The chest is an open frame with the power board and its leads inside. It needs a front cover that comes off quickly for service. Zero is the waist's pitch axis; y is negative to the front, z up.

The frame is 194 mm wide, from z 68 to 252, and its front edge lies at y -50. Four posts face forward, with pilot holes for 2.9 mm screws: at x ±69, y -60, z 180, and at x ±55, y -70, z 78. The collar above ends in front at z 244 in the middle and 257 at x ±76; leave the throat open below it.

The chest bows 30 degrees and turns 30 to each side. As it bows, a shield on the waist comes up inside the cover, as far forward as y -73 at z 51 when the chest faces ahead. With the chest fully turned and bowed 7 degrees, an upper corner of the shield comes to y -80 at x ±24, z 64. The shield must not be touched.

It carries no load but knocks. One a robot, 20 a year, dry rooms.

For a cover without load I take a thin PETG shell, printed, with 2 mm walls; where it leans back toward the throat they thin to about 1.5 mm. It needs no mould at 20 a year, and its curvature gives it stiffness. The lower edge is weaker: as drawn, the wall in front thins there to about 1 mm, from y -80.3 to -79.4. Before it is printed, it must be thickened outward to 2 mm, so that it stands knocks and stays clear of the shield.

It starts flush at y -50 and bulges to y -86, and is 176 mm wide at most. At the bottom its inner face lies near y -79. That edge is 106 mm from the waist's pitch axis, and the shield's point at y -73, z 51 is 89 mm from it, which leaves the rising shield about 17 mm while the chest faces ahead. The tight place comes with the chest fully turned and bowed about 7 degrees. An edge that dipped to z 56 in the middle would be at z 62 where the shield's corner stands at z 64, and would hit it by about 2 mm. So the edge runs at z 71 all the way between the lower screws; the corner, which still climbs as it swings in, passes it with nearly 3 mm to spare. Outside the screws the edge falls to about z 69 at the sides.

Four screws hold it. From the shell an 11 mm post runs back to each of the frame's posts, so the heads lie about 15 mm deep at the upper pair and 5 mm at the lower. Tightening them therefore presses post on post and does not bend the shell.

The neckline is an open V with its rounded foot near z 230, edged by a raised lip of 1.2 mm. A shallow seam runs down the middle below it.

The model, in CadQuery:

```python
"""Chest front."""

import math
import cadquery as cq

COVER_WALL = 2
SCREW_GRIP, SCREW_CLEAR, SCREW_ROOM = 2.5, 3.3, 6.4
CHEST_TOP = 252
CHEST_DEEP = 50
CHEST_FRONT_ROWS = [(52, -85, 85, -81, -13, 2.8), (95, -83, 83, -82, -12, 2.8), (135, -84, 84, -84, -10, 2.8), (180, -88, 88, -86, -8, 2.8), (218, -88, 88, -81, -13, 2.8),
                    (240, -88, 88, -69, -25, 2.8), (252, -87, 87, -57, -37, 2.8)]
CHEST_HEM = [(-92, 68), (-55, 71), (0, 71), (55, 71), (92, 68)]  # high between the lower screws: the shield's corners pass under it as the waist turns and bows
HEM_LUG = (55, -70, 78)  # where the front's lower screws meet the frame: ahead of the shield's tips as the waist bows and turns
NECKLINE_HALF, NECKLINE_LOW = 66, 229


def front(y):
    """The sketch plane (x, z) at a depth, facing forward."""
    return cq.Workplane("XZ", origin=(0, y, 0))


def leaning(body):
    """Turned about the x direction, so that a cut meets the sloping shell squarely."""
    return body.rotate((0, -76, NECKLINE_LOW), (1, -76, NECKLINE_LOW), -35)


def neckline(corners, radius):
    """A symmetrical outline from its right half, rounded at its lowest corner."""
    points = [*corners, *((-x, z) for x, z in corners[:0:-1]), corners[0]]
    outline = cq.Sketch().polygon(points).vertices("<Y").fillet(radius)
    return leaning(front(-100).placeSketch(outline).extrude(-50))


def skin(rows, wall=0, past=(0, 0)):
    """Lofts rounded sections. With wall it is the room inside, whose ends lie so far past the first and the last row."""
    sections = []
    for k, (z, x0, x1, y0, y1, full) in enumerate(rows):
        half_x, half_y = (x1 - x0) / 2 - wall, (y1 - y0) / 2 - wall
        z += past[1] * (k == len(rows) - 1) - past[0] * (k == 0)
        points = []
        for n in range(24):
            c, s = math.cos(math.radians(15 * n)), math.sin(math.radians(15 * n))
            r = (abs(c) ** full + abs(s) ** full) ** (-1 / full)
            points.append(cq.Vector((x0 + x1) / 2 + half_x * c * r, (y0 + y1) / 2 + half_y * s * r, z))
        edge = cq.Edge.makeSpline(points, periodic=True, parameters=list(range(25)))
        sections.append(cq.Wire.assembleEdges([edge]))
    return cq.Workplane(obj=cq.Solid.makeLoft(sections))


def relief(rows, high, deep, within):
    """The layer from deep under a loft's face to high above it, within a solid."""
    return skin(rows, -high).cut(skin(rows, deep, (0.2, 0.2))).intersect(within)


# Depth of the face where the pieces meet, places (x, z), and height of the posts
FRONT_SCREWS = (-CHEST_DEEP - 10, [(-69, 180), (69, 180)], 24)
HEM_SCREWS = (HEM_LUG[1], [(-HEM_LUG[0], HEM_LUG[2]), (HEM_LUG[0], HEM_LUG[2])], 14)

part = skin(CHEST_FRONT_ROWS).cut(skin(CHEST_FRONT_ROWS, COVER_WALL, (1, -COVER_WALL)))

# A post round each screw, trimmed to the shell's face
for y, places, high in (FRONT_SCREWS, HEM_SCREWS):
    part = part.union(front(y).pushPoints(places).circle(11 / 2).extrude(high))
part = part.intersect(skin([(z, x0 - 0.1, x1 + 0.1, y0 - 0.1, y1, full) for z, x0, x1, y0, y1, full in CHEST_FRONT_ROWS], 0, (1, 1)))

# the neckline's lip
lip = neckline([(0, NECKLINE_LOW - 7), (NECKLINE_HALF - 2, CHEST_TOP - 1), (NECKLINE_HALF - 6, CHEST_TOP + 3)], 6)
part = part.union(relief(CHEST_FRONT_ROWS, 1.2, 1, lip))

# the seam below it
seam = cq.Workplane("XY").box(1, 50, NECKLINE_LOW - 8 - 182, centered=(True, False, False)).translate((0, -100, 182))
part = part.cut(relief(CHEST_FRONT_ROWS, 2, 0.4, seam))

# The open back, the hem and the neckline
part = part.cut(cq.Workplane("XY").box(200, CHEST_DEEP, 220, centered=(True, False, False)).translate((0, -CHEST_DEEP, 40)))
part = part.cut(front(-100).spline(CHEST_HEM).lineTo(CHEST_HEM[-1][0], 40).lineTo(CHEST_HEM[0][0], 40).close().extrude(-60))
part = part.cut(neckline([(0, NECKLINE_LOW), (NECKLINE_HALF - 4, CHEST_TOP + 5), (NECKLINE_HALF - 4, CHEST_TOP + 40)], 20))
part = part.cut(front(-100).center(-7, 80).circle(3 / 2).extrude(-40))

# Head room and clearance for the screws
for y, places, high in (FRONT_SCREWS, HEM_SCREWS):
    part = part.cut(front(y + 1).pushPoints(places).circle(SCREW_CLEAR / 2).extrude(SCREW_GRIP + 2))
    part = part.cut(front(y - SCREW_GRIP).pushPoints(places).circle(SCREW_ROOM / 2).extrude(30))

result = part
```
